On the operator's side of a machine cabinet, 1,396 mm wide over its frame and from 110 to 725 mm above the floor, this skin carries the controls and lets cooling air out; two side inlets of 4,700 mm² free area each feed the cabinet. Taking x from the middle and z from the floor, a keyboard drawer 42 mm high comes through at z = 643, with its slides and hangers 440 mm wide overall; five standard 22 mm controls sit at z = 635, x = -610, -500, -450, -350 and -300; and a control box hangs on M4 screws at x = -500 ±118, z = 500 ±24. The side panels begin 31 mm behind its face, and 100 skins are made a year.

The air outlet is the free choice here. Two groups of 16 upright slots, each 6 x 160 mm, give 32 x 952 = 30,500 mm², three times the inlets, so the outlet does not throttle the fans. The slots stand 24 mm apart, which leaves 18 mm of steel between them.

The skin is 2 mm DC01, laser-cut and bent once at each end into 30 mm returns that lie on the legs. The drawer opening is 440 x 48 mm, with 3 mm above and below the tray. Control holes are 22.3 mm. The control box gets 5.4 mm holes for pressed-in M4 nuts, so that it can be screwed on from outside alone. Powder coating follows the welding.

The part in CadQuery (millimetres):

```python
"""Front skin."""

import cadquery as cq

CLINCH = {3: (4.2, 6.3, 1.5), 4: (5.4, 7.9, 2)}  # self-clinching nuts: hole, body, height
SHEET = 2
WIDTH = 1400
CABINET_Z = (110, 725)
TUBE = 40
LEG_X = WIDTH / 2 - SHEET - TUBE / 2
TOP_CROSS_X = (-LEG_X, -560, -240, 240, 560, LEG_X)
SKIN_RETURN = 30
VENT_W = 6
VENT_PITCH = 12
FRONT_VENT_X, FRONT_VENT_Z, FRONT_VENT_L, FRONT_VENTS = (-260, 260), 290, 160, 16
BUTTON_X = {"Stop button": -610, "Key switch": -500, "Emission lamp": -450, "Guard socket": -350, "Station socket": -300}
BUTTON_Z = 635
BUTTON_HOLE = 22.3
STATION_AT = (-500, 500)
STATION_SCREWS = (2 * 118, 2 * 24)
HANGER_X = TOP_CROSS_X[3] - TUBE / 2
RUNNER_Z = 643
RUNNER_T = 13
DRAWER = (2 * (HANGER_X - SHEET - RUNNER_T), 300, 42)

height = CABINET_Z[1] - CABINET_Z[0]

# Folded sheet, open towards -y
inside = (
    cq.Workplane("XY", origin=(0, -SKIN_RETURN, CABINET_Z[0]))
    .box(WIDTH - 2 * SHEET, SKIN_RETURN - SHEET, height, centered=(True, False, False))
    .edges("|Z and >Y")
    .fillet(SHEET)
)
skin = (
    cq.Workplane("XY", origin=(0, -SKIN_RETURN, CABINET_Z[0]))
    .box(WIDTH, SKIN_RETURN, height, centered=(True, False, False))
    .edges("|Z and >Y")
    .fillet(2 * SHEET)
    .cut(inside)
)

# Drawer opening
skin = skin.cut(
    cq.Workplane("XZ", origin=(0, 0, RUNNER_Z))
    .rect(2 * HANGER_X, DRAWER[2] + 6)
    .extrude(SHEET)
)

# Buttons and sockets
skin = skin.cut(
    cq.Workplane("XZ")
    .pushPoints([(x, BUTTON_Z) for x in BUTTON_X.values()])
    .circle(BUTTON_HOLE / 2)
    .extrude(SHEET)
)

# Station screws
skin = skin.cut(
    cq.Workplane("XZ", origin=(STATION_AT[0], 0, STATION_AT[1]))
    .rarray(*STATION_SCREWS, 2, 2)
    .circle(CLINCH[4][0] / 2)
    .extrude(SHEET)
)

# Vents
for x in FRONT_VENT_X:
    skin = skin.cut(
        cq.Workplane("XZ", origin=(x, 0, FRONT_VENT_Z))
        .rarray(2 * VENT_PITCH, 1, FRONT_VENTS, 1)
        .slot2D(FRONT_VENT_L, VENT_W, 90)
        .extrude(SHEET)
    )

result = skin
```
